Ten cables, 4 to 8 mm thick, run lengthwise through a driverless vehicle, and this part carries them between two cross rails. From the middle of the part, the rails' centres lie 260 mm to the front and to the rear. Each rail is 40 mm wide and has M5 threads 68 mm to either side. The posts beside the rails leave 280 mm between them. Four cables come from the rear and drop through the part, at 0 and 25 mm behind its middle and between 118 mm left and 50 mm right; their bends have radii of 28 and 21 mm. The others run on or turn upward, and must be tied down. Where cables drop through, bought rubber edge trim covers the cut sheet; it is 1.5 mm thick and laps 5 mm onto both faces. It works indoors; 200 a year.

A shallow channel of galvanised sheet does this without paint: laser cut, with both sides folded up. It is 560 mm long, so its ends are flush with the rails' outer faces, and 276 mm wide, which leaves 2 mm to the posts on each side.

The sheet is 1.5 mm thick. The 30 mm sides keep the cables in and carry the span past the window, where less than 10 mm of floor is left beside each side.

The window is 110 x 256 mm. The rearmost cable begins its bend at 25 + 21 = 46 mm behind the middle, and the edge is at 55 mm, or 53.5 mm with its trim. Across, the window reaches 128 mm, or 126.5 mm with the trim, past the outermost cable at 118 mm. The trim's 5 mm lap fits on the 7 mm of flat floor between the window and each side's bend. The window's corners have a 10 mm radius.

Twenty slots of 10 x 4 mm, in four rows, take cable ties. Four 5.5 mm holes meet the rails' threads.

CAD program (build123d, mm):

```python
"""Loom tray."""

from build123d import *

SHELL = 1.5
TUBE = 40
POST_X = 260
LOOM_W = 276
LOOM_H = 30
LOOM_SCREW_Y = 68
LOOM_WINDOW = (110, 256)
CLEAR = {3: 3.4, 4: 4.5, 5: 5.5, 6: 6.6, 8: 9, 10: 11}  # ISO 273 medium
SIDES = (-1, 1)


def corners(x, y):
    return [(sx * x, sy * y) for sx in SIDES for sy in SIDES]


def bent_section(plane, thickness, *points, radius=None):
    """Section of a bent sheet along the corners of its middle line; the inside radius is one thickness."""
    with BuildSketch(plane) as section:
        with BuildLine():
            FilletPolyline(*points, radius=(radius or thickness) + thickness / 2)
        trace(line_width=thickness)
    return section.sketch


y = (LOOM_W - SHELL) / 2
with BuildPart() as tray:
    extrude(bent_section(Plane.YZ, SHELL, (-y, LOOM_H), (-y, SHELL / 2), (y, SHELL / 2), (y, LOOM_H)), POST_X + TUBE / 2, both=True)
    with BuildSketch():
        RectangleRounded(*LOOM_WINDOW, 10)
        with Locations(*corners(POST_X, LOOM_SCREW_Y)):
            Circle(CLEAR[5] / 2)
        with Locations((-150, 0), (150, 0)):
            with GridLocations(80, 60, 2, 5):
                SlotOverall(10, 4)  # for cable ties
    extrude(amount=SHELL, mode=Mode.SUBTRACT)

result = tray.part
```
